A prosthetic hand needs a cup for what remains of the wearer's palm. You get a cast: about 52 × 33 mm at the mouth, tapering to a blunt end 50 mm ahead of the wrist axis. Each of the 300 a year is different.

The hand's outer body is made afterwards to fit whatever outside you produce, and takes M3 × 6 countersunk screws with a 2 mm hex socket wherever you want them ahead of its rear edge, which lies 10.5 mm ahead of the wrist axis. They must be driven from inside the cup.

Around the wrist stands a fixed arch, its inside 30.7 mm to each side and 23 mm above the axis. The cup turns in it from 20 degrees back to 45 degrees toward the palm, and must not hinder the wrist. Cords run over the back of the wrist, so cover the skin there. It is worn all day against bare, sweating skin, and passes on a 150 N push at the palm.

Only the cast defines the inside, so a hot sheet of HDPE is draped over it. It needs no other tool, wipes clean and takes up no sweat. The wall is 3 mm, enough to sink a screw head.

The rim is cut on one plane, leaning back 26 degrees. At the sides it stands 4.7 mm ahead of the wrist axis, and on the palm about 13 mm, so the wrist can bend. On the back it leaves a tongue that reaches some 5 mm behind the axis, under the cords. The sides clear the arch by about 1.7 mm. The rim is rounded R1.5 toward the skin and R0.8 outside.

Two screws sit at the back and one at the palm's thumb edge, off the surface that bears. Their heads lie flush with the skin side or below it. A 3.6 mm hole in the tongue lets the key reach the palm screw. Rows of 1 mm holes air the tongue.

The model, in CadQuery:

```python
"""Inner socket. X runs to the fingertips, Y to the thumb side, Z out of the back. The wrist axis lies along Y, at X = 3.5 and Z = 0."""

import cadquery as cq
from math import atan2, copysign, cos, dist, radians, sin

SCREW_HEAD_D = 6.72
SCREW_HOLE_D = 3.4
SINK_OVER = 3  # a countersink runs out this far above its head, through curved walls
BODY_REAR = 14  # the rear edge of the hand's outer body
SOCKET_ROWS = [
    (-10, -30, 30, -20.6, 21.4, 2.3),
    (14, -28.5, 28.5, -18.5, 20, 2.3),
    (28, -27.5, 27.5, -16.5, 19, 2.3),
    (41, -24.5, 24.5, -12.5, 16.5, 2.3),
    (51, -18, 18, -7, 12.5, 2.3),
    (57, -9, 9, -1, 8, 2.3),
]
SOCKET_WALL = 3
SOCKET_SINK = 0.6
SOCKET_SQUARING = 0.011  # fullness that a section gains for each millimetre inward, which keeps the wall even
RIM_X, RIM_SLANT = 8.2, 26  # the rim leans back to a tongue under the cords
RIM_INNER_R, RIM_OUTER_R = 1.5, 0.8  # its edges are rounded, more so toward the skin
VENT_D, VENT_PITCH, VENT_ROWS, VENT_STEP = 1, 3, 4, 8
BACK_SCREW_X, BACK_SCREW_PLACE, BACK_SCREW_HEADING, BACK_SCREW_LEAN = 18, 63, 48, 13  # place and heading are angles from Z
PALM_SCREW_X, PALM_SCREW_PLACE, PALM_SCREW_SINK = 19, -107, 0.75  # at the palm's edge, off the wall on which the stump bears
TONGUE_HOLE_X, TONGUE_HOLE_PLACE, TONGUE_HOLE_D = 4, 33, 3.6  # the hexagon key passes through it to the palm screw

RIM = cq.Plane(origin=(RIM_X, 0, 0), xDir=(0, 1, 0), normal=(cos(radians(RIM_SLANT)), 0, sin(radians(RIM_SLANT))))


def section(x, y0, y1, z0, z1, fullness, count=6):
    """A rounded outline across X: fullness 2 is an ellipse, 6 nearly square."""
    mid = (z0 + z1) / 2
    power = 2 / fullness
    points = []
    for quarter in range(4):
        fine = []
        for k in range(201):
            angle = radians(90 * (quarter + k / 200))
            c, s = round(cos(angle), 12), round(sin(angle), 12)
            y = (y0 + y1) / 2 + (y1 - y0) / 2 * copysign(abs(c) ** power, c)
            z = mid + ((z1 if s > 0 else z0) - mid) * abs(s) ** power
            fine.append((y, z))
        run = [0]
        for a, b in zip(fine, fine[1:]):
            run.append(run[-1] + dist(a, b))
        for k in range(count):
            at = run[-1] * k / count
            i = max(j for j in range(len(fine) - 1) if run[j] <= at)
            a, b = cq.Vector(x, *fine[i]), cq.Vector(x, *fine[i + 1])
            points.append(a + (b - a) * ((at - run[i]) / (run[i + 1] - run[i])))
    rim = cq.Edge.makeSpline(points, periodic=True, parameters=list(range(len(points) + 1)))
    return cq.Wire.assembleEdges([rim])


def rod(start, end, diameter):
    return cq.Solid.makeCylinder(diameter / 2, (end - start).Length, start, end - start)


def socket_form(wall=0):
    """The outside of the socket, or with wall the cast that it is formed on."""
    rows = []
    for k, (x, *sides, fullness) in enumerate(SOCKET_ROWS):
        before, after = SOCKET_ROWS[max(k - 1, 0)], SOCKET_ROWS[min(k + 1, len(SOCKET_ROWS) - 1)]
        lean = atan2(before[2] - after[2], after[0] - before[0])
        back = wall if after is SOCKET_ROWS[k] else wall * sin(lean)
        inward = (wall - back * sin(lean)) / cos(lean)
        rows.append((x - back, *(v + inward * sign for v, sign in zip(sides, (1, -1, 1, -1))), fullness + wall * SOCKET_SQUARING))
    return cq.Workplane(obj=cq.Solid.makeLoft([section(*row) for row in rows]))


outside = socket_form()
cast = socket_form(SOCKET_WALL)


def on_socket(form, x, angle):
    """Point and outward normal on the form, at an angle from Z toward -Y."""
    start = cq.Vector(x, 0, 0)
    direction = cq.Vector(0, -sin(radians(angle)), cos(radians(angle)))
    inside = cq.Edge.makeLine(start, start + direction * 100).intersect(form.val())
    point = max((v.Center() for v in inside.Vertices()), key=lambda p: p.dot(direction))
    return point, form.faces("not %PLANE").val().normalAt(point)


tongue_hole = on_socket(outside, TONGUE_HOLE_X, TONGUE_HOLE_PLACE)[0]
palm = on_socket(cast, PALM_SCREW_X, PALM_SCREW_PLACE)[0]
palm_way = (tongue_hole - palm).normalized()


def socket_screws():
    """The faces of the two screws at the back and the one in the palm, with Z into the socket. All lie flush with its skin side or below it,
    and point away from the skin; they lean so that a straight driver reaches them past the rim, or through the hole in the tongue."""
    back = [
        cq.Location(on_socket(cast, BACK_SCREW_X, side * BACK_SCREW_PLACE)[0])
        * cq.Location((0, 0, 0), (1, 0, 0), side * BACK_SCREW_HEADING)
        * cq.Location((0, 0, 0), (0, 1, 0), 180 + BACK_SCREW_LEAN)
        * cq.Location((0, 0, -SOCKET_SINK))
        for side in (1, -1)
    ]
    return [*back, cq.Location(cq.Plane(origin=palm - palm_way * PALM_SCREW_SINK, normal=palm_way))]


def vents():
    """Point, outward direction and diameter of the perforations in the socket's tongue: staggered rows, and one larger hole."""
    grid = [
        on_socket(outside, BODY_REAR - VENT_PITCH * (row + 1), VENT_STEP * (k + row % 2 / 2))
        for row in range(VENT_ROWS)
        for k in range(-6, 7 - row % 2)
    ]
    rows = [
        (p, n, VENT_D)
        for p, n in grid
        if RIM.toLocalCoords(p).z > 2.5 and (p - tongue_hole).Length > TONGUE_HOLE_D + 2
    ]
    return [*rows, (tongue_hole, palm_way, TONGUE_HOLE_D)]


def countersink():
    """Room for an ISO 10642 screw, whose head's face is at the origin."""
    head, hole = SCREW_HEAD_D / 2, SCREW_HOLE_D / 2
    return (
        cq.Workplane("XZ")
        .polyline([(0, SINK_OVER), (0, -4), (hole, -4), (hole, hole - head), (head + SINK_OVER, SINK_OVER)])
        .close()
        .revolve(360, (0, 0), (0, 1))
    )


def rim_face(cup):
    return cup.faces(cq.selectors.ParallelDirSelector(RIM.zDir)).val()


socket = outside.cut(cast).intersect(cq.Workplane(RIM).rect(200, 200).extrude(100))
socket = socket.newObject(rim_face(socket).outerWire().Edges()).fillet(RIM_OUTER_R)
socket = socket.newObject(rim_face(socket).innerWires()[0].Edges()).fillet(RIM_INNER_R)

room = countersink().val()
for screw in socket_screws():
    socket = socket.cut(cq.Workplane(obj=room.moved(screw)))
for p, n, diameter in vents():
    socket = socket.cut(cq.Workplane(obj=rod(p + n * diameter, p - n * (SOCKET_WALL + diameter), diameter)))

result = socket
```
